Behind a 20-way socket on a battery monitoring circuit, bare pins and their solder joints need protection from condensation; up to 59 V stands between them. Take the foot of the socket's back face as datum. The pins are 0.5 mm wide at 1 mm pitch, over a total width of 19.5 mm. They come out of the back at two heights, the upper one reaching 5 mm above the circuit, turn down between 1 and 1.5 mm behind the face, and end in soldered feet 3 mm behind it. The socket is 25 mm wide and 7.5 mm high. With two on each module, 100,000 are needed a year.

The pins stand only 0.5 mm apart, so a film of water could bridge them. I bury them in epoxy, which flows between the legs and grips the socket's back as well as the circuit. It is a non-sag paste dispensed from above, and needs no dam.

The bead is 24 mm wide, inside the socket's 25, and covers 2.25 mm beyond the outer pins. It extends 4.5 mm from the back face, 1.5 mm past the soldered feet. Its height of 6 mm leaves about 0.9 mm of resin over the highest pin at the worst corner, and stays below the socket's top.

The outer edges are rounded to 3 mm, the shape a thick paste takes. The edge against the socket stays square, so the cover is full where the pins emerge.

The part in CadQuery (millimetres):

```python
"""Pin potting."""

import cadquery as cq

PINS, PIN_PITCH, PIN_W, PIN_L, PIN_ROWS = 20, 1, 0.5, 9, (2.5, 4.5)  # two staggered rows at 2 mm
PIN_LEG, PIN_TOE = 1, 3  # behind the housing
PIN_Y = [(i - (PINS - 1) / 2) * PIN_PITCH for i in range(PINS)]
BEAD_L, BEAD_W, BEAD_H, BEAD_R = 4.5, 24, 6, 3


def make_connector_contacts():
    contacts = cq.Workplane("XZ")
    for i, y in enumerate(PIN_Y):
        z, heel = PIN_ROWS[i % 2], PIN_LEG + PIN_W
        pin = (
            cq.Workplane("XZ", origin=(0, y, 0))
            .polyline([(-PIN_L, z), (PIN_LEG, z), (PIN_LEG, 0), (PIN_TOE, 0), (PIN_TOE, PIN_W),
                       (heel, PIN_W), (heel, z + PIN_W), (-PIN_L, z + PIN_W)])
            .close()
            .extrude(PIN_W / 2, both=True)
        )
        contacts = contacts.add(pin)
    return contacts.combine()


bead = (
    cq.Workplane("XY")
    .box(BEAD_L, BEAD_W, BEAD_H, centered=(False, True, False))
    .edges()
    .filter(lambda edge: edge.Center().x > 1 and edge.Center().z > 1)
    .fillet(BEAD_R)
    .cut(make_connector_contacts())
)

result = bead
```
